This is the wetted half of a chocolate valve: 3 bar, 45 °C, washed daily, ten a year. Datum is the needle's axis at the joint face; x right, y back, z down.

The air cylinder above has a 16 mm recess, 13 deep, whose last 4 mm stay open for leaks. From it stand two M5 studs, 46 long, at (-14.5, 12.5) and (14.5, -12.5), for dome nuts, and a 4 mm dowel, 5 long, at (-14.5, -12.5). The needle's guide band (z -3) and O-ring (z 1.5) run in an 8 mm bore; a pressed seat, 8.08 × 5, has its top at z 13.

Hose elbow, nozzle and a cleaning plug screw into M10 × 1 ports, 12 deep with flat floors: the elbow at x 0, z 10 on a face at y 18, the nozzle from below at x -46, z 41. A heater and a cut-out, each 6 × 30, keep it warm.

Daily washing and food contact call for 316. At ten a year it is milled from a block, with spigot, needle bore and seat bore finished in one set-up so that the needle meets its seat squarely.

A spigot 9 mm high enters the recess and leaves the 4 mm leak room open. The 8 mm bore starts there with a 30 degree lead-in, so the O-ring isn't cut, and ends on a shoulder that carries the seat.

Chocolate enters above the seat through a 5 mm passage and leaves below it through one straight 5 mm bore that runs from the right face to the nozzle. The plug closes its open end; take it out and a brush reaches all the way to the nozzle's port.

The block is 40 × 36 × 41 mm, which leaves 5 mm of stud for each nut. Only a rounded nose of 12 mm radius reaches out to the nozzle, to save weight. Heater and cut-out lie side by side in reamed holes under the passage, 5.5 mm from it, each held by an M4 screw from below.

The part in CadQuery (millimetres):

```python
"""Valve body. Here z points up, and the brief's datum, the needle's axis at the joint face, lies at (0, -23, -59)."""

import math
import cadquery as cq

SLIP = 0.03
VALVE_W, VALVE_DEEP, VALVE_H = 40, 36, 100
NEEDLE_Y = -23
NOZZLE_X = -46
NOSE_R = 12
NOSE_H = 41
VALVE_FRONT, VALVE_BACK = NEEDLE_Y - VALVE_DEEP // 2, NEEDLE_Y + VALVE_DEEP // 2
JOINT_Z, SPIGOT_D, SPIGOT_L = NOSE_H - VALVE_H, 16, 9
STEM_D = 8
LEAD_IN, LEAD_ANGLE = 1.5, 30  # at the mouth of each bore that a ring slides into
SEAT_Z = -72
SEAT_L = 5
INLET_Z = -69
OUTLET_Z = -81
HEATER_Z = -92
PASSAGE_D = 5
PORT_M = 10
PORT_PITCH = 1
PORT_L = 12
PORT_THREAD = 10
HEATER_X = 7
HEATER_D = 6
HEATER_L = 30
HEATER_SCREW = 6
VALVE_DOWEL = 4
DOWEL_IN = 7
DOWEL_PLAY = 0.1  # of the cylinder's dowel in this body
BODY_STUDS, BODY_DOWEL = [(s * 14.5, NEEDLE_Y - s * 12.5) for s in (-1, 1)], (-14.5, NEEDLE_Y - 12.5)
X, Y, Z = cq.Vector(1, 0, 0), cq.Vector(0, 1, 0), cq.Vector(0, 0, 1)
BOTH = (-1, 1)
PITCH = {4: 0.7}
CLEAR = {5: 5.5}
POINT = 1 / math.tan(math.radians(59))  # a drill's point, for each millimetre of radius


def drill(at, along, d, depth, tap=0, thread=0, flat=False):
    """The cutter of a drilled hole; depth is that of its full diameter."""
    r = d / 2
    mouth = [(tap / 2, -1), (tap / 2, thread), (r, thread)] if tap else [(r, -1)]
    tip = depth if flat else depth + r * POINT
    cutter = (
        cq.Workplane("XZ")
        .polyline([(0, -1), *mouth, (r, depth), (0, tip)])
        .close()
        .revolve(360, (0, 0, 0), (0, 1, 0))
    )
    return cutter.val().moved(cq.Plane(origin=at, normal=along).location)


SPIGOT_TOP = JOINT_Z + SPIGOT_L
PORTS = [
    ((0, VALVE_BACK, INLET_Z), -Y, VALVE_BACK - NEEDLE_Y - 1),
    ((VALVE_W / 2, NEEDLE_Y, OUTLET_Z), -X, VALVE_W / 2 - NOZZLE_X),
    ((NOZZLE_X, NEEDLE_Y, -VALVE_H), Z, VALVE_H + OUTLET_Z),
]  # for hose, plug and nozzle

body = (
    cq.Workplane("XY", origin=(0, 0, -VALVE_H))
    .polyline([
        (-VALVE_W / 2, VALVE_FRONT),
        (VALVE_W / 2, VALVE_FRONT),
        (VALVE_W / 2, VALVE_BACK),
        (-VALVE_W / 2, VALVE_BACK),
        (NOZZLE_X - NOSE_R, NEEDLE_Y + NOSE_R),
        (NOZZLE_X - NOSE_R, NEEDLE_Y - NOSE_R),
    ])
    .close()
    .extrude(NOSE_H)
    .edges("|Z").edges("not <X").fillet(2)
    .edges("|Z").edges("<X").fillet(NOSE_R)
)

spigot = (
    cq.Workplane("XY", origin=(0, NEEDLE_Y, JOINT_Z))
    .circle((SPIGOT_D - SLIP) / 2)
    .extrude(SPIGOT_L)
    .faces(">Z").edges().chamfer(0.5)
)
body = body.union(spigot)

# A bore on the needle's axis, with a lead-in for its ring.
ring_bore = (
    cq.Workplane("XZ", origin=(0, NEEDLE_Y, 0))
    .polyline([
        (0, SPIGOT_TOP),
        (STEM_D / 2 + LEAD_IN * math.tan(math.radians(LEAD_ANGLE)), SPIGOT_TOP),
        (STEM_D / 2, SPIGOT_TOP - LEAD_IN),
        (STEM_D / 2, SEAT_Z - SEAT_L),
        (0, SEAT_Z - SEAT_L),
    ])
    .close()
    .revolve(360, (0, 0, 0), (0, 1, 0))
)
body = body.cut(ring_bore)

# Throat, ports and passages
body = body.cut(drill((0, NEEDLE_Y, SPIGOT_TOP), -Z, PASSAGE_D, SPIGOT_TOP - OUTLET_Z))
for mouth, along, depth in PORTS:
    body = body.cut(drill(mouth, along, PORT_M - PORT_PITCH, PORT_L, PORT_M, PORT_THREAD, flat=True))
for mouth, along, depth in PORTS:
    body = body.cut(drill(mouth, along, PASSAGE_D, depth))

# Studs and dowel
for p in BODY_STUDS:
    body = body.cut(drill((*p, JOINT_Z), -Z, CLEAR[5], NOSE_H + 1))
body = body.cut(drill((*BODY_DOWEL, JOINT_Z), -Z, VALVE_DOWEL + DOWEL_PLAY, DOWEL_IN))

# Heaters and their screws
for s in BOTH:
    body = body.cut(drill((s * HEATER_X, VALVE_FRONT, HEATER_Z), Y, HEATER_D, HEATER_L + 1))
for s in BOTH:
    body = body.cut(drill(
        (s * HEATER_X, VALVE_FRONT + HEATER_SCREW, -VALVE_H), Z,
        4 - PITCH[4], VALVE_H + HEATER_Z + 1.5, tap=4, thread=VALVE_H + HEATER_Z,
    ))

result = body
```
